This wheel takes the drive low down in a servo's gear room and hands it to a pinion that sits above a fixed post. Datum: lower face of the wheel's teeth, on its own axis.

- Post on the same axis, 3.5 mm across; a bush flange on it, 2.5 across, ends at height 2.75.
- Under this wheel, the deck that carries the post and the driving pinion's own wheel, 7.23 across, both end at height -0.15. The motor's pinion, 2.58 across on an axis 1.2 away, ends at -0.1. This wheel must touch none of them.
- Driving pinion: 8 teeth, module 0.3, 20 degrees, profile shift +0.75, axis 5.55 away, teeth from -0.15 to 0.65.
- Driven pinion: 7 teeth, 25 degrees, profile shift +0.5, ends turned to 2.4 across between heights 2.85 and 3.85. Fixed to this wheel, 0.078 N m at stall.
- Another pinion, 3.18 across, stands on the driving pinion's axis from height 0.85 up. It must not touch this wheel.
- A gear passes overhead at height 4; the case wall is 4.55 from the axis.
- Reduction about 3.6; greased; 5,000 a year.

The teeth must sit near the post's foot and the seat above its top, so the wheel becomes a bell. Its bore is 3.9, which clears the post by 0.2 all round, and the outside is 5.2. The top is 1 mm thick and takes the driven pinion.

At module 0.3 and 5.55 between axes, 29 teeth give 3.63 to 1. A shift of -0.75 balances the pinion's and holds the tips to 8.88, inside the wall. The toothed rim is only 0.6 high: it must end 0.25 below the other pinion's teeth, which it overlaps in plan. The load there is 0.078 / 0.00435 = 18 N, so a narrow face will do.

I turn the bell from 16MnCr5 with its mouth outward, in one chucking. Then the seven-tooth hole is broached and the rim hobbed and case-hardened. The hole's shape carries the torque; a 0.01 press holds it.

The part in build123d (millimetres):

```python
"""Second wheel. A bell that reaches down over the post to the first pinion."""

from math import acos, cos, pi, radians, sin, tan
from typing import NamedTuple
from build123d import *

class Teeth(NamedTuple):
    """Involute spur teeth; the addendum is in modules, and the backlash comes off each tooth's thickness."""

    count: int
    shift: float
    addendum: float
    pressure_angle: float = 25
    backlash: float = 0.006

    @property
    def pitch_d(self):
        return MODULE * self.count

    @property
    def tip_d(self):
        return self.pitch_d + 2 * MODULE * (self.addendum + self.shift)

    @property
    def root_d(self):
        return self.pitch_d - 2 * MODULE * (1.25 - self.shift)


class Cluster(NamedTuple):
    """A wheel pressed on the turned-down tooth ends of its pinion."""

    wheel: Teeth
    pinion: Teeth
    pilot_d: float
    seat_d: float
    seat_l: float
    pinion_face: float
    nose_l: float
    hub_l: float = 0

    @property
    def length(self):
        return self.nose_l + self.seat_l + self.pinion_face + self.hub_l


BOTTOM_H = 8
BODY_H = 11
DECK_LEVEL = BOTTOM_H + BODY_H
MODULE = 0.3
FIRST = Cluster(Teeth(23, -0.55, 1.1, backlash=0.03), Teeth(8, 0.75, 0.75, 20), pilot_d=2.3, seat_d=2.9, seat_l=0.5, pinion_face=0.8, nose_l=0.05)
SECOND = Cluster(Teeth(29, -0.75, 1.05, 20, backlash=0.015), Teeth(7, 0.5, 0.8), pilot_d=1.85, seat_d=2.4, seat_l=1, pinion_face=1.4, nose_l=0.1)
THIRD = Cluster(Teeth(30, -0.5, 1.05), Teeth(8, 0.45, 0.85), pilot_d=2.15, seat_d=2.7, seat_l=1.1, pinion_face=3.15, nose_l=0.15, hub_l=0.2)
SEAT_PRESS = 0.01
ROOT_RISE = 0.07  # the tooth roots are rounded over this height
TOOTH_GAP = 0.25  # along the axis, from this wheel's teeth up to the third pinion's, which they overlap and must not mesh with
BUSH_FLANGE_T = 0.2
SUNK = 0.75  # the floor under the first gear lies so far below the deck that carries the post
SUNK_LEVEL = DECK_LEVEL - SUNK
FIRST_LEVEL = SUNK_LEVEL + BUSH_FLANGE_T
THIRD_LEVEL = FIRST_LEVEL + FIRST.length
GEARS_TOP = THIRD_LEVEL + THIRD.length
SECOND_LEVEL = GEARS_TOP - SECOND.length
BELL_D, BELL_BORE_D, BELL_FACE = 5.2, 3.9, 0.6
BELL_LEVEL = THIRD_LEVEL + THIRD.hub_l - TOOTH_GAP - BELL_FACE
BELL_DEPTH = SECOND_LEVEL + SECOND.nose_l - BELL_LEVEL
BELL_H = BELL_DEPTH + SECOND.seat_l
UP = (Align.CENTER, Align.CENTER, Align.MIN)


def tooth_outline(teeth, thinner=0.0):
    """All teeth of a gear, one of them on +x."""
    angle = radians(teeth.pressure_angle)
    base_r, root_r, tip_r = teeth.pitch_d / 2 * cos(angle), teeth.root_d / 2, teeth.tip_d / 2
    thickness = MODULE * (pi / 2 + 2 * teeth.shift * tan(angle)) - teeth.backlash - thinner

    def flank(r, middle, side):
        roll = acos(min(base_r / r, 1))
        turn = middle + side * (thickness / teeth.pitch_d + tan(angle) - angle - tan(roll) + roll)
        return (r * cos(turn), r * sin(turn))

    fillet_r, step = root_r + ROOT_RISE, 2 * pi / teeth.count
    foot_r = max(base_r, fillet_r)
    radii = (foot_r, (foot_r + tip_r) / 2, tip_r)
    with BuildSketch() as outline:
        with BuildLine():
            for middle in (k * step for k in range(teeth.count)):
                for side in (-1, 1):
                    ThreePointArc(*(flank(r, middle, side) for r in radii))
                    if foot_r > fillet_r:
                        Line(flank(fillet_r, middle, side), flank(foot_r, middle, side))
                RadiusArc(flank(tip_r, middle, -1), flank(tip_r, middle, 1), -tip_r)
                root = (root_r * cos(middle + step / 2), root_r * sin(middle + step / 2))
                ThreePointArc(flank(fillet_r, middle, 1), root, flank(fillet_r, middle + step, -1))
        make_face()
    return outline.sketch


def drive_hole(gear):
    """The hole of a wheel: its pinion's teeth, cut short at the seat."""
    with BuildSketch() as hole:
        add(tooth_outline(gear.pinion, SEAT_PRESS))
        Circle(gear.seat_d / 2, mode=Mode.INTERSECT)
        Circle(gear.pilot_d / 2)
    return hole.sketch


with BuildPart() as wheel:
    extrude(tooth_outline(SECOND.wheel), BELL_FACE)
    Cylinder(BELL_D / 2, BELL_H, align=UP)
    Cylinder(BELL_BORE_D / 2, BELL_DEPTH, align=UP, mode=Mode.SUBTRACT)
    extrude(drive_hole(SECOND), BELL_H, mode=Mode.SUBTRACT)

result = wheel.part
```
